Three loose, very flexible AWG30 wires run through a hollow steel shaft to the thumb of a robot hand. One end of the wires turns against the other by 110° each time the thumb swings, and the wires must not chafe.

The shaft is 26.7 mm long, with a bore of 3.9 mm that is chamfered at both ends. The wires leave it at once in a bend at the upper end. They are threaded through by hand before their plug is fitted, and need a clear way of at least 2.5 mm. The part must stay put in the shaft without help. Beyond the shaft, 1 mm is free at the upper end and 0.6 mm at the lower.

The yearly need is 400.

The wires rub wherever they touch, so the surface should be as slippery as possible: PTFE. Tube of 4 mm outside and 3 mm inside is a stock size, and the part is simply a length of it, sawn off.

The tube is 0.1 mm larger than the shaft's bore. PTFE is soft enough to be pushed in, and the squeeze holds it. The 3 mm inside leaves the three wires loose, so that the twist spreads along the whole length and doesn't gather at one spot.

I cut it to 27.3 mm. It then stands out 0.3 mm at each end, and the wires bend over PTFE and never over the shaft's steel edge.

The part in build123d (millimetres):

```python
"""Shaft liner. It stands out of the swing shaft at both ends, so that the thumb's lead twists on PTFE only."""

from build123d import *

LEAD_IN = 0.3
YOKE_LOW = -5
YOKE_TOP = 9.3
CARRIER_FLOOR = -12.2
FLANGE = 26
FLANGE_THICK = 2
SHAFT = 6
BEARING_FLANGE = (15, 1.1)
LINER, LINER_BORE = 4, 3
CUT = Mode.SUBTRACT


def disc(at, d):
    return Face(Wire.make_circle(d / 2)).moved(Pos(*at))


def slab(face, axis, start, end, mode=Mode.ADD):
    """Extrudes a face along an axis. The face is drawn in (y, z) for x, (x, z) for y and (x, y) for z."""
    plane, way = {"x": (Plane.YZ.offset(start), (1, 0, 0)), "y": (Plane.XZ.offset(-start), (0, 1, 0)), "z": (Plane.XY.offset(start), (0, 0, 1))}[axis]
    return extrude(face.moved(plane.location), amount=end - start, dir=way, mode=mode)


FLANGE_TOP = CARRIER_FLOOR + FLANGE_THICK
SHAFT_SHOULDER, SHAFT_GROOVE = YOKE_LOW + 0.1, YOKE_TOP + BEARING_FLANGE[1]
SWING_SHAFT = [(SHAFT / 2 - LEAD_IN, SHAFT_GROOVE + 1.6), (SHAFT / 2 - 0.005, SHAFT_GROOVE + 1.3), (SHAFT / 2 - 0.005, SHAFT_SHOULDER), (3.6, SHAFT_SHOULDER), (3.6, FLANGE_TOP),
               (FLANGE / 2, FLANGE_TOP), (FLANGE / 2, CARRIER_FLOOR), (SHAFT / 2 - 0.005, CARRIER_FLOOR), (SHAFT / 2 - 0.005, CARRIER_FLOOR - 2.2), (SHAFT / 2 - LEAD_IN, CARRIER_FLOOR - 2.5)]
LINER_ENDS = (SWING_SHAFT[-1][1] - 0.3, SWING_SHAFT[0][1] + 0.3)

with BuildPart() as liner:
    slab(disc((0, 0), LINER), "z", *LINER_ENDS)
    slab(disc((0, 0), LINER_BORE), "z", *LINER_ENDS, CUT)

result = liner.part
```
